Front half of a hand-held dispenser's housing, hung on the forefinger at −x. Seam at y = 0, front −y, z up from the foot; mm.
- Rear half: 2.8 holes at (x, z) −4.9, 68.5; −11, 11.5; 10.9, 17.2; −5.6, 122.5. The first has a 3.55 round seat, the second a slot.
- 3 mm shafts along y: pinion −1.8, 53; lever −7, 97.5. Along x: wheel, z 139.2.
- Wheel: radius 11.3, x 0.4 to 7.9, thumbed from outside.
- Sliding: knob rack, x −13.5 to −10.1, y ±4.5; dosing rack, x 4.4 to 8.2, front y −1, with its foot from x −5.5 and y −5.5; lifter, y −2.8 to −1.2.
- Pawl, 5 wide, lands at z 57 with 130 N, left of the dosing rack.
- Lever spring: 4 outside, foot 2.1, −5, 75.5. Leaf-spring eye: 2.5, at −4.5, 90.5.
- Module flange 21 × 13.2 × 3 enters along x at z 2.3, from the +x side, on a 17.6 × 9.2 neck with a 6.5 rod up its middle. A sprung catch on the flange's front, a V-nose 1.5 high at x 3, y −6.2, snaps into this half and holds the module.
- Wheel detent: 3 mm ball and 2.8 spring along x, at y 0, z 147.2.
- Lever arm: 11 wide, tapering from 6 thick to 4.4, its flat top 4.4 off the shaft's axis, out through the +x wall. It rests 15° up against the top of its slot and swings 42° down.
- Ethanol wiping; 3,000 a year.

Most of the work here is holding loose pieces in place while the handle is built, so everything stands on the inside of one ABS moulding. The walls are 1.8 mm and most ribs 1.2 mm. The mould has two plates and no slides: the edges of openings on the seam lean 3°, so that core and cavity shut on each other there.

The pawl's 130 N lands on a block that stands 7.2 mm out from the wall at the pawl's middle. A plate alone would bend, so a leg runs down from it to z 45. Together they see about 20 MPa at the root. The block's top is undercut 10° and stops at x 3.4, clear of the rack.

Four bosses take the screws. Two carry 3.5 mm spigots for the rear half's seat and slot. A flared pocket holds the lever spring's foot, and two posts hold the leaf spring. The hook is part of the same moulding.

The part in CadQuery (millimetres):

```python
"""Front shell."""

from math import cos, radians, sin, sqrt, tan
import cadquery as cq

TOOTH = 1
STEPS = 30
OVERRUN = 0.3  # spare travel after the last step
STROKE = STEPS * TOOTH + OVERRUN  # the dosing rack's travel
WALL = 1.8
RIB = 1.2
EDGE_R = 1.5
PLAY = 0.2
DRAFT, OUTER_DRAFT = 0.5, 1
SHUT_OFF = 3  # degrees, on the edges of openings in a seam, where core and cavity shut on each other
BOSS_D = 5.4
SPIGOT_D, SPIGOT_H = 3.5, 1
SHAFT_D = 3
SEAT_D = 3.1
SHAFT_L = {"Pinion": 14, "Wheel": 18}
HANDLE_H = 153
HANDLE_Y = 9
FLOOR = HANDLE_Y - WALL
RIGHT, HEAD_LEFT, GRIP_LEFT, SHOULDER_LEFT, SHOULDER = 10.2, -9.9, -17.5, -18.3, 101.2
TOE = [(RIGHT, 0), (15, 19.8), (RIGHT, 21.7)]
BULGE = [(RIGHT, 85.7), (13, 97), (RIGHT, 108.3)]
HEAD_CORNERS = [(RIGHT, HANDLE_H), (HEAD_LEFT, HANDLE_H), *TOE, BULGE[0], BULGE[2]]
HOOK_R, HOOK_Z, HOOK_Y, GRIP_R = 11.8, 88.8, 6.5, 5
HOOK_X = GRIP_LEFT - HOOK_R
HOOK_UNDER = [(-17.3, 91.3), (HOOK_X, HOOK_Z + HOOK_R), (-40.7, 91.3)]
HOOK_OVER = [(-19.1, 100.5), (HOOK_X, 104), (-43.3, 92.2)]
HANDLE_SCREWS = [(-4.9, 68.5), (-11, 11.5), (10.9, 17.2), (-5.6, 122.5)]  # the first two register the halves
LIP = 2.3
LEDGE = (5.5, 6.9)
LEAD_IN = 0.7
CATCH_X = 3
CATCH_Y = 6.2
CATCH_H = 1.5
CATCH_FLANK = 55
PINION_X, PINION_Z, PINION_HUB, PINION_SEAT, GEAR_Y = -1.8, 53, 5.8, 8, (3, 6.5)
RATCHET_ROOT = 5.1
RATCHET_Y = -1
RACK_BACK = 8.2
UNDERCUT = 10  # degrees, on the teeth, the pawl's sole and its stop: the load draws the pawl in
RAKE = tan(radians(UNDERCUT))
FOOT_Z, FOOT_H, FOOT_HALF, FOOT_LIP = LEDGE[1] + STROKE, 6.2, 5.5, 1.8
STOP_Z = 57
STEM_X, STEM_Y, STEM_END = (-13.5, -10.1), 4.5, 17.5
LEVER_X = -7
LEVER_Z = 97.5
LEVER_ANGLE = 15
PAD_T = 4.4
ARM_Y = 5.5
HUB_R, HUB_Y, BELLY, CRANK = 2.7, 4.5, -1.6, 9
PAWL_T = 5
PAWL_GUIDE = 68.5
ENGAGED_X = RATCHET_ROOT - 0.05
DOME_R, DOME_Y = 1.65, -5
LEAF_T = 0.15
LEAF_W = 3
LEAF_R = 1.25
LEAF_AT = (-4.5, 90.5)
LEAF_LEGS = (5, 14, 1.5)
WHEEL_Z = 139.2
WHEEL_R = 11.3
HUB_STEP_R = 10.3
WHEEL_X = (0.4, 2.6, 7.9)
BALL_D = 3
BALL_TRACK = 8
LUG_R = (2.2, 5.2)
LIFTER_X, LIFTER_Y, LIFTER_T = (-2.7, 0.1), -2, 1.6
LIFTER_WAY, LIFTER_GUIDES = LIFTER_Y - LIFTER_T / 2 - PLAY, (117.2, 126.4)
LIFTER_KNEE = 112
NECK = (17.6, 9.2)
FLANGE = (21, 13.2)
ROD_D = 6.5
ROD_HEAD = 2
LEVER_SPRING = (0.55, 4, 22, 27, 22)
TILT = radians(LEVER_ANGLE)
DOME = cq.Vector(
    LEVER_X + CRANK * cos(TILT) - BELLY * sin(TILT),
    DOME_Y,
    LEVER_Z + CRANK * sin(TILT) + BELLY * cos(TILT),
)
LEVER_SEAT = DOME.z - sqrt(DOME_R**2 - (LEVER_SPRING[1] / 2 - LEVER_SPRING[0]) ** 2) - LEVER_SPRING[4]


def rounded(profile, radius, *corners):
    """Rounds the corners of a closed profile that lie nearest to the given points."""
    wire = profile.val()
    points = [profile.plane.toWorldCoords(corner) for corner in corners]
    vertices = [min(wire.Vertices(), key=lambda v: (v.Center() - p).Length) for p in points]
    return cq.Workplane(profile.plane).add(wire.fillet2D(radius, vertices)).toPending()


def drafted(points, start, end, angle=DRAFT):
    """Extrudes a convex outline (x, z) along y from start to end, narrowing by the draft."""
    return (
        cq.Workplane("XZ", origin=(0, start, 0))
        .polyline(points)
        .close()
        .extrude(start - end, taper=angle)
    )


def block(x0, x1, z0, z1, start, end, angle=DRAFT):
    """A drafted rib or pocket along y."""
    return drafted([(x0, z0), (x1, z0), (x1, z1), (x0, z1)], start, end, angle)


def boss(x, z, d, start, end, angle=DRAFT):
    """A drafted post or hole along y."""
    return cq.Workplane("XZ", origin=(x, start, z)).circle(d / 2).extrude(start - end, taper=angle)


def opening(points, depth):
    """An opening in the seam, outlined at its floor, that widens to the parting."""
    return (
        cq.Workplane("XZ")
        .polyline(points)
        .close()
        .offset2D(depth * tan(radians(SHUT_OFF)), "intersection")
        .extrude(depth, taper=SHUT_OFF)
    )


def cross_pin(x0, x1, z, d):
    """A cylinder along x."""
    return cq.Workplane("YZ", origin=(x0, 0, z)).circle(d / 2).extrude(x1 - x0)


def oblong(x0, x1, width, z0, z1):
    """An upright prism with round ends."""
    return cq.Workplane("XY", origin=((x0 + x1) / 2, 0, z0)).slot2D(x1 - x0, width).extrude(z1 - z0)


def catch_notch(z0, z1, play):
    """The notch for the V-shaped nose of one of the neck's catches."""
    half = CATCH_H / tan(radians(CATCH_FLANK))
    base, point = -(CATCH_Y + play), -(CATCH_Y + CATCH_H + play)
    return (
        cq.Workplane("XY", origin=(0, 0, z0))
        .polyline([(CATCH_X - half, base), (CATCH_X, point), (CATCH_X + half, base)])
        .close()
        .extrude(z1 - z0)
        .edges("<Y")
        .fillet(0.3)
    )


def handle_outline(*left):
    """The handle's outline, with the given corners on its left."""
    return (
        cq.Workplane("XZ")
        .polyline([BULGE[2], (RIGHT, HANDLE_H), *left, *TOE, BULGE[0]])
        .threePointArc(BULGE[1], BULGE[2])
        .close()
    )


def finger_channel(inset):
    """The broad rounding that runs up the grip and on under the hook."""
    depth = HANDLE_Y - inset + 0.05
    wall = HOOK_R + inset
    foot = wall + depth * tan(radians(OUTER_DRAFT))
    section = (
        cq.Workplane("XY", origin=(HOOK_X, 0, HOOK_Z))
        .polyline([(0, 0), (wall, 0), (foot, -depth), (foot + 10, -depth), (foot + 10, -depth - 1), (0, -depth - 1)])
        .close()
    )
    section = rounded(section, GRIP_R - inset, (foot, -depth))
    straight = section.extrude(-HOOK_Z - 1)
    bend = section.toPending().revolve(90, (0, 0, 0), (0, -1, 0))
    return straight.union(bend)


def handle_body():
    """Half the handle's outer form."""
    head = rounded(handle_outline((HEAD_LEFT, HANDLE_H), (HEAD_LEFT, 0)), 1.9, *HEAD_CORNERS)
    grip = (
        cq.Workplane("XZ")
        .polyline([(SHOULDER_LEFT, SHOULDER), (SHOULDER_LEFT, 0), (0, 0), (0, SHOULDER)])
        .close()
    )
    grip = rounded(grip, 1.9, (SHOULDER_LEFT, SHOULDER))
    grip = rounded(grip, 4.8, (SHOULDER_LEFT, 0))
    return (
        head.extrude(HANDLE_Y, taper=OUTER_DRAFT)
        .union(grip.extrude(HANDLE_Y, taper=OUTER_DRAFT))
        .faces("<Y")
        .edges()
        .fillet(EDGE_R)
        .cut(finger_channel(0))
    )


def handle_room():
    """The room inside half the handle."""
    shoulder = [(HEAD_LEFT, SHOULDER), (SHOULDER_LEFT, SHOULDER)]
    heel = (SHOULDER_LEFT, 0)
    profile = handle_outline((HEAD_LEFT, HANDLE_H), *shoulder, heel).offset2D(-WALL, "intersection")
    profile = rounded(profile, 1.2, *HEAD_CORNERS, *shoulder)
    profile = rounded(profile, 4.8 - WALL, heel)
    return (
        profile.extrude(FLOOR, taper=OUTER_DRAFT)
        .faces("<Y")
        .edges()
        .fillet(0.6)
        .cut(finger_channel(WALL))
    )


def shell_blank():
    """Half the handle as a solid, with its hook."""
    hook = (
        cq.Workplane("XZ")
        .moveTo(*HOOK_UNDER[2])
        .threePointArc(HOOK_UNDER[1], HOOK_UNDER[0])
        .lineTo(STEM_X[0], HOOK_UNDER[0][1])
        .lineTo(STEM_X[0], HOOK_OVER[0][1])
        .lineTo(*HOOK_OVER[0])
        .threePointArc(HOOK_OVER[1], HOOK_OVER[2])
        .close()
    )
    hook = rounded(hook, 1.15, HOOK_UNDER[2], HOOK_OVER[2])
    hook = rounded(hook, 3, HOOK_OVER[0])
    hook = hook.extrude(HOOK_Y, taper=OUTER_DRAFT).faces("<Y").edges().fillet(0.9)
    # blister over the wheel's shaft
    blister = boss(RIGHT - 1.9, WHEEL_Z - 0.8, 6.4, 0, -5).faces("<Y").edges().fillet(EDGE_R)
    return handle_body().union(hook).union(blister)


def cut_openings(half):
    """The openings in the handle's seam; each stands out past the wall and widens from its floor to the parting."""
    wall, rod_top = FLANGE[1] / 2 + PLAY, LEDGE[1] + FOOT_LIP + ROD_HEAD + LEAD_IN
    # Ways into the socket for neck and rod, and its mouth, flared for the flange
    ways = (
        oblong(-NECK[0] / 2 - 0.05, 30, NECK[1] + PLAY, -1, LIP + 1)
        .union(oblong(-ROD_D / 2 - 0.3, 30, ROD_D + 0.6, LIP, rod_top + 1))
        .intersect(opening([(-RIGHT, -0.5), (14, -0.5), (14, rod_top), (-RIGHT, rod_top)], NECK[1] / 2 + PLAY))
    )
    mouth = [(8.7, LIP + LEAD_IN), (12.7, LIP - 3 * LEAD_IN), (12.7, LEDGE[0] + 2 * LEAD_IN), (9.7, LEDGE[0] - LEAD_IN)]
    # eases a catch in
    ramp = (
        cq.Workplane("XY", origin=(0, 0, LIP))
        .polyline([(8.4, -wall), (12, -wall), (12, -wall - 1.4)])
        .close()
        .extrude(LEDGE[0] - LIP)
        .intersect(block(0, 12, LIP + 0.1, LEDGE[0] - 0.1, -wall, -HANDLE_Y, angle=SHUT_OFF))
    )
    # Way for the knob's stem, setting window, and lever slot, whose upper edge stops the lever
    x0, x1, z0 = STEM_X[0] - 0.15, STEM_X[1] + 0.1, SHOULDER - WALL - PLAY
    stem = opening([(x0, z0), (x1, z0), (x1, SHOULDER), (x0, SHOULDER)], STEM_Y + PLAY)
    window = block(RIGHT - 3, RIGHT + 1, WHEEL_Z + 6.5, WHEEL_Z + 11, 0, -2.3, angle=SHUT_OFF)
    top = [(x, LEVER_Z + (x - LEVER_X) * tan(TILT) + PAD_T / cos(TILT)) for x in (14, 8)]
    lever = opening([(8, 88.2), (14, 85.7), *top], ARM_Y + PLAY)
    return half.cut(ways).cut(opening(mouth, wall)).cut(ramp).cut(stem).cut(window).cut(lever)


def shell():
    """The front half before the pinion boss, the pawl's stop and the spring holders are added."""
    floor, left, head = -FLOOR, GRIP_LEFT + WALL - PLAY, HEAD_LEFT + WALL - PLAY
    half = shell_blank().cut(handle_room())
    half = half.cut(boss(-19.2, 98.2, 1.5, 0, WALL - HOOK_Y))  # cores the hook's root

    # Socket lip and ledge, rail and stop for the rack's foot, stop for the wheel, guide ribs and bosses
    half = (
        half.union(block(left, RIGHT, WALL - PLAY, LIP + PLAY, floor, 0))
        .union(block(left, RIGHT, LEDGE[0] - PLAY, LEDGE[1], floor, 0))
        .union(block(-FOOT_HALF - PLAY - RIB, -FOOT_HALF - PLAY, LEDGE[1] + 2, FOOT_Z + FOOT_H + PLAY, floor, -3))
        .union(block(-FOOT_HALF - PLAY - RIB, 3.5, FOOT_Z + FOOT_H, FOOT_Z + FOOT_H + RIB, floor, 0))
    )
    for z in (PINION_Z - RIB, 75):
        half = half.union(block(left, STEM_X[0] + 0.8, z, z + RIB, floor, 0))
    for z in LIFTER_GUIDES:
        half = half.union(block(head, 2, z, z + RIB, floor, 0))
    for x, z in ((-5.6, WHEEL_Z - 3.5), (-1.6, 127)):
        half = half.union(block(x, x + WALL, z, HANDLE_H - RIB, floor, 0))
    # its floor stops the wheel's lug
    half = half.cut(block(-2, 1, WHEEL_Z - 0.03, WHEEL_Z + LUG_R[1] + 0.3, 0, -(LUG_R[1] + 0.3)))
    half = (
        half.union(block(-3, 1.7, PAWL_GUIDE, PAWL_GUIDE + RIB, floor, -(PAWL_T / 2 + PLAY)))
        .cut(boss(LEVER_X, LEVER_Z, 2 * HUB_R + 1, 0, -(HUB_Y + PLAY)))
        .union(boss(LEVER_X, LEVER_Z, 5.6, floor, -(HUB_Y + PLAY)))
        .cut(boss(LEVER_X, LEVER_Z, SEAT_D, -HUB_Y, floor, angle=0))
    )

    # Two of the pilot bosses have spigots
    for x, z in HANDLE_SCREWS:
        half = half.union(boss(x, z, BOSS_D, floor, 0))
        if (x, z) in HANDLE_SCREWS[:2]:
            half = half.union(boss(x, z, SPIGOT_D, 0, SPIGOT_H).faces(">Y").edges().fillet(0.3))
        half = half.cut(boss(x, z, 1.75, SPIGOT_H, floor))

    # Ways for the racks, wheel shaft and detent
    half = (
        half.cut(block(STEM_X[0] - PLAY, HEAD_LEFT - 0.05, STEM_END, SHOULDER + 1, 0, -(STEM_Y + PLAY)))
        .cut(block(0, RACK_BACK + PLAY, LEDGE[1] + 1, FOOT_Z, 0, -(GEAR_Y[1] + PLAY)))
        .cut(cross_pin(HEAD_LEFT + WALL, HEAD_LEFT + WALL + SHAFT_L["Wheel"] + PLAY, WHEEL_Z, SHAFT_D))
        .cut(cross_pin(HEAD_LEFT + WALL, 1, WHEEL_Z + BALL_TRACK, BALL_D + PLAY))
    )

    # Wheel windows
    for x0, x1, reach, radius in ((WHEEL_X[0], WHEEL_X[1], 7.6, HUB_STEP_R), (WHEEL_X[1], WHEEL_X[2], 8.3, WHEEL_R)):
        half = half.cut(block(x0 - PLAY, x1 + PLAY, WHEEL_Z - reach, WHEEL_Z + reach, -6, -HANDLE_Y))
        half = half.cut(cross_pin(x0 - PLAY, x1 + PLAY, WHEEL_Z, 2 * radius + 0.6))

    # Socket, open to the side: a groove for the flange, with a notch for each catch
    back, wall = -FLANGE[0] / 2 - PLAY, -(FLANGE[1] / 2 + PLAY)
    half = (
        half.union(block(back, RIGHT, LIP, LEDGE[0], floor, wall))
        .cut(block(back, RIGHT + 1, LIP, LEDGE[0], 0, wall))
        .cut(catch_notch(LIP + 0.1, LEDGE[0] - 0.1, play=0.05))
    )
    return cut_openings(half)


part = shell()

# Pinion boss with the pawl's stop block and its buttresses
part = part.union(boss(PINION_X, PINION_Z, PINION_HUB, -FLOOR, GEAR_Y[0]))
left, right, under, guide = -2.6, 3.4, STOP_Z - 1.4, PAWL_T / 2 + PLAY
top = [(x, STOP_Z + 0.06 + RAKE * (ENGAGED_X - x)) for x in (right, left)]
part = part.union(
    drafted([(left, under), (right, under), *top], -FLOOR, guide)
    .union(block(right - RIB, right, 45, STOP_Z, -FLOOR, guide))
)
for x in (left, right - RIB):
    part = part.union(block(x, x + RIB, FOOT_Z + FOOT_H + 0.5, PINION_Z - 2, -FLOOR, 0))
for x in (left + PLAY, 0.5):
    part = part.union(block(x, x + RIB, STOP_Z - 0.5, LEVER_SEAT - 1, -FLOOR, -guide))
part = part.cut(boss(PINION_X, PINION_Z, SEAT_D, GEAR_Y[0], PINION_SEAT - SHAFT_L["Pinion"] - PLAY, angle=0))
part = part.cut(boss(PINION_X, PINION_Z, SHAFT_D - 1, 0, -FLOOR))

# Guides for dosing rack and lifter
part = (
    part.union(block(2.5, RIGHT - RIB, 47, 47 + RIB, -FLOOR, RATCHET_Y - PLAY))
    .union(block(RATCHET_ROOT + 0.4, RIGHT - RIB, 61, 61 + RIB, -FLOOR, LIFTER_WAY))
    .cut(block(LIFTER_X[0] - 0.12, LIFTER_X[1] + 0.12, LIFTER_KNEE, WHEEL_Z + 1, 0, LIFTER_WAY))
)

# Pocket for the lever spring, flared where it leans; post and fulcrum for the pawl spring
pocket_top = LIFTER_WAY - PLAY
leaning = [(-4, 13), (-4 - RIB, 13), (-2.3 - RIB, -1.4), (-2.4 + 1.4 * 1.6 / 13, -1.4)]
pocket = (
    drafted([(DOME.x + x, LEVER_SEAT + z) for x, z in leaning], -FLOOR, pocket_top)
    .union(block(DOME.x - 3, DOME.x + 3, LEVER_SEAT - 1.4, LEVER_SEAT, -FLOOR, pocket_top))
    .union(block(DOME.x + 2.3, DOME.x + 2.3 + RIB, LEVER_SEAT - 1.4, LEVER_SEAT + 13, -FLOOR, pocket_top))
)
part = (
    part.union(pocket)
    .union(block(LEAF_AT[0] - 2.5, LEAF_AT[0] + 2.5, LEAF_AT[1] - 0.5, LEAF_AT[1] + 0.5, -FLOOR, -LEAF_W / 2 - 0.1))
    .union(boss(*LEAF_AT, 2 * LEAF_R + 0.1, -FLOOR, LEAF_W / 2))
    .union(boss(LEAF_AT[0] - LEAF_R - LEAF_T - 1, LEAF_AT[1] - LEAF_LEGS[0] + 0.5, 2.1, -FLOOR, LEAF_W / 2))
)

result = part
```
